- Connects the inlets of two circuit breakers side by side on a vehicle's 24 V panel.
- The inlets are M6 studs, 25 mm apart, with round contact pads 14 mm across. Measured from the pads, each stud is 10 mm long.
- Each stud also takes the ring lug of a 16 mm² cable and a locknut 7 mm high.
- Current between the studs: about 5 A steadily, and up to 20 A for seconds when braking current returns to the battery.
- Dry, ventilated space; some vibration.
- 60 needed each year.

A short cable would add two crimped lugs to make and check. A flat bar needs none and takes 1.5 mm of the 10 mm studs; with the 7 mm nut, 1.5 mm remains for the cable's lug. A stamped ring lug for 16 mm² is 1.2 mm thick and fits; one pressed from tube is 2 mm or more, and the stud would then end inside the nut, short of its full grip.

Copper keeps it small. The bar is 14 mm wide, as wide as the contact pads, with round ends and two 6.6 mm holes at 25 mm. The narrowest section, beside a hole, is 7.4 × 1.5 = 11 mm², so 20 A is under 2 A/mm² and heating is slight.

It is laser-cut from sheet, since a punch wouldn't pay at this number. Deburring lets it lie flat on the pads, and tin plating keeps the contact faces from tarnishing.

The part in CadQuery (millimetres):

```python
"""Breaker link. Joins the inlet studs of the two breakers."""

import cadquery as cq

CLEAR = {3: 3.4, 4: 4.5, 5: 5.5, 6: 6.6, 8: 9}  # ISO 273 medium
BREAKERS_X = (17, 68)
BREAKER_STUD = (13, -14, -40)
LINK_PITCH = BREAKERS_X[1] - BREAKERS_X[0] - 2 * BREAKER_STUD[0]
LINK_W = 14
LINK_T = 1.5

result = (
    cq.Workplane("XY")
    .slot2D(LINK_PITCH + LINK_W, LINK_W)
    .extrude(LINK_T)
    .faces(">Z")
    .workplane(origin=(0, 0, LINK_T))
    .pushPoints([(-LINK_PITCH / 2, 0), (LINK_PITCH / 2, 0)])
    .hole(CLEAR[6])
)
```
